An operator throws a cabinet switch by hand with this side lever, 45° up or down from straight ahead. It must not feel cheap. Sizes are from the shaft axis and the outer face of the end bracket.

- The shaft end is a cross, 21 mm over four 7 mm arms, with a 15 mm square core set at 45° to them. It runs from a shoulder 4 mm out, where a round 21.4 mm neck ends, to 18 mm out. A soft cap, 33 mm across with a 26.2 mm spigot, holds the lever on.
- A 4 mm steel core lies inside: a 30 mm disc on the axis and a bar 16 mm wide, reaching 117 mm. It carries the torque.
- Switching takes an estimated 14.4 Nm at most; the hand may give 120 N. It must survive a 180 N shove.
- The closed door is 181.5 mm in front of the axis; leave room for knuckles.
- Stud ends, with nuts about 8 mm across, stand 28 mm above and 36 mm below the axis.
- Warm, sometimes damp cabinet.
- 30,000 a year.

The steel takes the torque, so the plastic's work is to give the hand a good shape and fill the space round the core. Glass-filled polyamide is injection moulded over the steel; it is tough enough to be held from shrinking by the core. Small holes in both faces are left by the pins that support it.

The grip's rounded end is centred 137 mm out, where switching takes 14.4 / 0.137 = 105 N. Centred at less than 120 mm it would take over 120 N. The tip, at 152 mm plus a 0.6 mm bead, leaves 29 mm to the door.

The shank is 22 mm wide and passes the upper nut with about 4 mm to spare at 45°. The grip widens to 30 mm and thickens to 18 mm. Hollows in both sides avoid a thick lump, and leave 1.5 mm over the core and a 3 mm web beyond it.

The cross hole has 0.1 mm of play all round, so the lever still goes on by hand when damp. A 27.4 mm cup takes the cap's spigot.

With four equal arms the lever could go on wrongly: fitted a quarter turn out, it would point down while the switch is in its upper position. So the lever's hole is drawn for a cross whose pair of arms along the lever is 9 mm wide, which doesn't enter the 7.2 mm slots of the other pair. The shaft's designer is asked to widen that pair of arms from 7 to 9 mm, and the core's designer to widen the hole for it from 7.2 to 9.2 mm. Both must be done before the lever is made: on four 7 mm arms it can still go on wrongly. Half a turn out, the lever would plainly point to the back of the cabinet.

The model, in build123d:

```python
"""Lever. Moulded round its steel core, with a bead on the parting line and a hollow in each side of the grip.

X runs along the lever from the shaft axis, and Z outward from the core's middle, which is 9 mm out from the bracket's outer face.
CROSS_FROM and LEVER_AT are counted from the switch's middle, 76.5 mm inside that face.
"""

from build123d import *

DRAFT = 0.7
PLAY = 0.1
SHAFT_D = 21
ARM = 7
KEY_ARM = 9  # the pair along the lever, so that it can't go on a quarter turn out
CROSS_CORE = 15
CROSS_ROOT = 1.5
CROSS_FROM = 80.5
NECK_D = 21.4
LEVER_AT, LEVER_R, HUB_D, HUB_T, SHANK_W, SHANK_T, GRIP_D, GRIP_T = 85.5, 152, 34, 16, 22, 13, 30, 18
COLLAR_AT, COLLAR_W, COLLAR_OUT, BEAD, BLEND, GRIP_RIM, EDGE_R, WEB = 75, 3, 1.6, 0.6, 6, 3.5, 1.2, 3
CUP_D, PIN_MARKS, PIN_MARK_D, SWELL_TO, SWELL_R = 27.4, (22, 110), 4, 120, 100
CORE_T, CORE_W, CORE_D, CORE_L, CORE_SKIN = 4, 16, 30, 117, 1.5
HUB_PLAY = 0.1  # all round the shaft's cross, so that the lever goes on by hand when the polyamide is damp


def outline(corners, holes=()):
    """A sketch from corners (x, y, radius) and holes (x, y, diameter)."""
    with BuildSketch() as s:
        Polygon(*[c[:2] for c in corners], align=None)
        for x, y, r in corners:
            if r:
                fillet(s.vertices().sort_by_distance((x, y, 0))[0], r)
        for x, y, d in holes:
            with Locations((x, y)):
                Circle(d / 2, mode=Mode.SUBTRACT)
    return s.sketch


def disc(d, places=((0, 0),)):
    with BuildSketch() as s, Locations(*places):
        Circle(d / 2)
    return s.sketch


def block(w, h, r=0, places=((0, 0),)):
    with BuildSketch() as s, Locations(*places):
        RectangleRounded(w, h, r) if r else Rectangle(w, h)
    return s.sketch


def cross(play=0, arm=KEY_ARM, relief=0):
    """The section of the shaft's end, grown by the play: four arms, the pair along the lever wider, and a square core at 45° to them."""
    with BuildSketch() as s:
        Rectangle(2 * SHAFT_D, arm + 2 * play)
        Rectangle(ARM + 2 * play, 2 * SHAFT_D)
        Rectangle(CROSS_CORE + 2 * (play - relief), CROSS_CORE + 2 * (play - relief), rotation=45)
        fillet([v for v in s.vertices() if Vector(v).length < SHAFT_D], CROSS_ROOT)
        Circle(SHAFT_D / 2 + play - relief, mode=Mode.INTERSECT)
    return s.sketch


def drafted(sketch, z0, z1, mode=Mode.ADD, angle=DRAFT):
    """Extrudes a sketch from z0 to z1 in the open part: a boss narrows on the way, a pocket widens."""
    for face in sketch.faces():
        prism = Solid.extrude(Pos(0, 0, z0) * face, (0, 0, z1 - z0))
        sides = [f for f in prism.faces() if abs(f.normal_at().Z) < 0.5]
        add(prism.draft(sides, Plane((0, 0, z0), z_dir=(0, 0, z1 - z0)), -angle if mode == Mode.SUBTRACT else angle), mode=mode)


GRIP_AT = LEVER_R - GRIP_D / 2


def core_plan():
    with BuildSketch() as s:
        Circle(CORE_D / 2)
        add(block(CORE_L, CORE_W, CORE_T / 2, [(CORE_L / 2, 0)]))
    return s.sketch


def taper_plan(x0, r0, r1):
    """A round of r0 at x0, joined by tangents to a round of r1 at the grip's end."""
    lean = (r1 - r0) / (GRIP_AT - x0)
    a, b = [Vector(x - r * lean, r * (1 - lean**2) ** 0.5) for x, r in ((x0, r0), (GRIP_AT, r1))]
    with BuildSketch() as s:
        with BuildLine():
            Line(a, b)
            mirror(about=Plane.XZ)
            ThreePointArc(a, (x0 - r0, 0), (a.X, -a.Y))
            ThreePointArc(b, (GRIP_AT + r1, 0), (b.X, -b.Y))
        make_face()
    return s.sketch


def shank_plan(grow=0):
    with BuildSketch() as s:
        Circle(HUB_D / 2 + grow)
        Rectangle(COLLAR_AT, SHANK_W + 2 * grow, align=(Align.MIN, Align.CENTER))
        fillet(s.vertices().filter_by_position(Axis.X, 0, HUB_D), BLEND - grow)
    return s.sketch


def rounded_boss(plan, high, r):
    with BuildPart() as p:
        drafted(plan, 0, high)
        fillet(p.edges().group_by(Axis.Z)[-1], r)
    return p.part


with BuildPart() as grip:
    drafted(taper_plan(COLLAR_AT, SHANK_W / 2, GRIP_D / 2), 0, GRIP_T)
    with BuildSketch(Plane.XZ):
        add(outline([(COLLAR_AT, 0, 0), (COLLAR_AT, SHANK_T / 2, 0), (SWELL_TO, GRIP_T / 2, SWELL_R), (2 * LEVER_R, GRIP_T / 2, 0), (2 * LEVER_R, 0, 0)]))
    extrude(amount=GRIP_D, both=True, mode=Mode.INTERSECT)
    fillet(grip.edges().filter_by(Axis.Y, reverse=True).filter_by_position(Axis.Z, SHANK_T / 2, GRIP_T), EDGE_R)
with BuildPart() as hollow:
    drafted(taper_plan(COLLAR_AT + SHANK_W / 2, SHANK_W / 2 - GRIP_RIM, GRIP_D / 2 - GRIP_RIM), WEB / 2, GRIP_T, angle=-DRAFT)
    drafted(block(2 * (CORE_L + CORE_SKIN), 2 * GRIP_D), 0, CORE_T / 2 + CORE_SKIN, Mode.SUBTRACT)
with BuildPart() as p:
    add([rounded_boss(shank_plan(), SHANK_T / 2, EDGE_R), rounded_boss(disc(HUB_D), HUB_T / 2, EDGE_R / 2), grip.part])
    add(rounded_boss(block(COLLAR_W, SHANK_W + 2 * COLLAR_OUT, EDGE_R, [(COLLAR_AT, 0)]), SHANK_T / 2 + COLLAR_OUT / 2, EDGE_R / 2))
    extrude(shank_plan(BEAD) + taper_plan(COLLAR_AT, SHANK_W / 2 + BEAD, GRIP_D / 2 + BEAD), BEAD)
    add(hollow.part, mode=Mode.SUBTRACT)
    drafted(disc(PIN_MARK_D, [(x, 0) for x in PIN_MARKS]), CORE_T / 2, GRIP_T, Mode.SUBTRACT)
    extrude(core_plan(), CORE_T / 2, mode=Mode.SUBTRACT)
    mirror(about=Plane.XY)
    drafted(disc(CUP_D), CORE_T / 2, HUB_T, Mode.SUBTRACT)
    drafted(cross(HUB_PLAY), -CORE_T / 2, -HUB_T, Mode.SUBTRACT)
    drafted(disc(NECK_D + PLAY), CROSS_FROM - LEVER_AT, -HUB_T, Mode.SUBTRACT)

result = p.part
```
